In the brush gearbox of a robot vacuum cleaner, one gear has to pass the drive on to the front roller, so that it turns against the rear one. That gear is your part.

Datum: its own axis, a fixed steel pin of 2 mm, and the inner face of the case floor. The driving gear and the driven gear each have 18 teeth of module 0.8, 20 degrees, without profile shift, in PA6. Both axes are 19.2 mm away. The driven gear's teeth lie from 2.4 to 7.4 mm over the floor, the driver's from 2.4 to 8.2. A larger wheel on the driver's shaft begins at 8.2 mm and passes over part of your gear. A boss in the cover ends 8.0 mm over the floor, round the pin. On the floor, a bearing boss of 18 mm round the driven gear's axis stands 2.0 mm high and reaches under your gear's teeth. The rear roller's gear, 28.8 mm across its tips, lies in the driven gear's plane, with its axis 27.5 mm from yours.

The mates turn at 1,575 rpm. Tooth force is 26 N if a roller jams. The box is greased. 50,000 a year, and low noise is welcome.

The axis distance fixes the teeth: 19.2 = 0.8 x (18 + n) / 2 gives n = 30. The ratio between the two mates stays 1:1, and this gear turns at 945 rpm.

Acetal runs well against PA6 and on a steel pin, and it hardly swells. The gear is injection moulded, with all its teeth in one mould half.

The teeth are 5 mm wide, in line with the driven gear's. At 26 N the bending stress is about 26 / (5 x 0.8 x 0.36) = 18 MPa. They are thinned by 0.06 mm for backlash. The gear is 25.6 mm across its tips and clears the rear roller's gear by 27.5 - 12.8 - 14.4 = 0.3 mm.

Both faces are recessed by 1.5 mm between hub and rim. This leaves a 2 mm web and a 1.8 mm rim under the teeth, so the walls cool evenly and the gear stays round.

The hub is 5 mm across and 7.6 mm long, with 0.2 mm of play at each end. It keeps the teeth off the bearing boss on the floor, by at least 0.2 mm, and off the large wheel. The bore is 2.1 mm.

The model, in build123d:

```python
"""Idler gear. z = 0 is the outer face of the case floor and z falls toward the cover: the floor's inner face is at z = -2."""

from math import acos, cos, degrees, pi, radians, sin, tan
from build123d import *

GAP = 0.2  # seams and running fits
BACKLASH = 0.16
BRUSH_MODULE = 0.8
IDLER_TEETH = 30
CASE_W = 19
CUT = Mode.SUBTRACT


def discs(r, *centres):
    with BuildSketch() as sketch:
        with Locations(*centres or [(0, 0)]):
            Circle(r)
    return sketch.sketch


def toward(start, length, angle):
    return (start[0] + length * cos(radians(angle)), start[1] + length * sin(radians(angle)))


def teeth(count, module, shift=0):
    """Involute teeth of 20 degrees, the first on +x."""
    pressure, pitch = radians(20), module * count / 2
    base, tip, root = pitch * cos(pressure), pitch + module * (1 + shift), pitch - module * (1.25 - shift)
    involute = lambda a: tan(a) - a
    half = lambda r: degrees((pi / 2 + 2 * shift * tan(pressure) - BACKLASH / 2) / count + involute(pressure) - involute(acos(min(base / r, 1))))
    foot = base if base > root + 0.1 else root
    flank, edges = [foot, (foot + tip) / 2, tip], []
    for k in range(count):
        at = lambda r, side, n=k: toward((0, 0), r, 360 * n / count + side * half(r))
        edges += [Edge.make_three_point_arc(*[at(r, -1) for r in flank]), Edge.make_line(at(tip, -1), at(tip, 1)),
                  Edge.make_three_point_arc(*[at(r, 1) for r in flank[::-1]]), Edge.make_line(at(root, 1), at(root, -1, k + 1))]
        if foot > root:
            edges += [Edge.make_line(at(root, side), at(foot, side)) for side in (1, -1)]
    return Face(Wire(edges))


def prism(sketch, z0, z1, angle=0):
    """A sketch carried from z0 to z1, narrowing on the way by the draft angle."""
    solids = []
    for face in sketch.faces():
        solid = Solid.extrude(Pos(0, 0, z0) * face, (0, 0, z1 - z0))
        if angle:
            sides = [f for f in solid.faces() if abs(f.normal_at().Z) < 0.5]
            solid = solid.draft(sides, Plane((0, 0, z0), z_dir=(0, 0, z1 - z0)), angle)
        solids.append(solid)
    return solids[0] if len(solids) == 1 else Part(solids)


def turned(*profile):
    """A profile of (radius, z) revolved about z."""
    with BuildPart() as solid:
        with BuildSketch(Plane.XZ):
            Polygon(*profile, align=None)
        revolve(axis=Axis.Z)
    return solid.part.solid()


def pad(sketch, z0, z1, angle=0):
    add(prism(sketch, z0, z1, angle))


def pocket(sketch, z0, z1, angle=0):
    add(prism(sketch, z0, z1, angle), mode=CUT)


def holes(places, d, z0, z1, angle=0):
    pocket(discs(d / 2, *places), z0, z1, angle)


def lead_in(place, d, z, way, size=0.3):
    """Chamfers the mouth of a bore that runs from z up (way 1) or down (-1)."""
    add(Pos(*place) * turned((0, z), (d / 2 + size, z), (d / 2 - 0.1, z + way * (size + 0.1)), (0, z + way * (size + 0.1))), mode=CUT)


PIN_D = 2


def web(hub, rim, z0, z1, depth=1):
    """Thins a gear between hub and rim, from both faces."""
    add([turned((hub, z), (rim, z), (rim - 0.3, z + way * depth), (hub + 0.3, z + way * depth)) for z, way in ((z0, 1), (z1, -1))], mode=CUT)


SLOW_PLANE = (-9.4, -4.4)

z0, z1 = SLOW_PLANE
with BuildPart() as gear:
    pad(teeth(IDLER_TEETH, BRUSH_MODULE), z0, z1)
    web(2.8, 9.2, z0, z1, 1.5)
    pad(discs(2.5), z0 - 0.4, -2 - GAP)
    holes([(0, 0)], PIN_D + GAP / 2, -CASE_W, 0)
    lead_in((0, 0), PIN_D + GAP / 2, -2 - GAP, -1)

result = gear.part
```
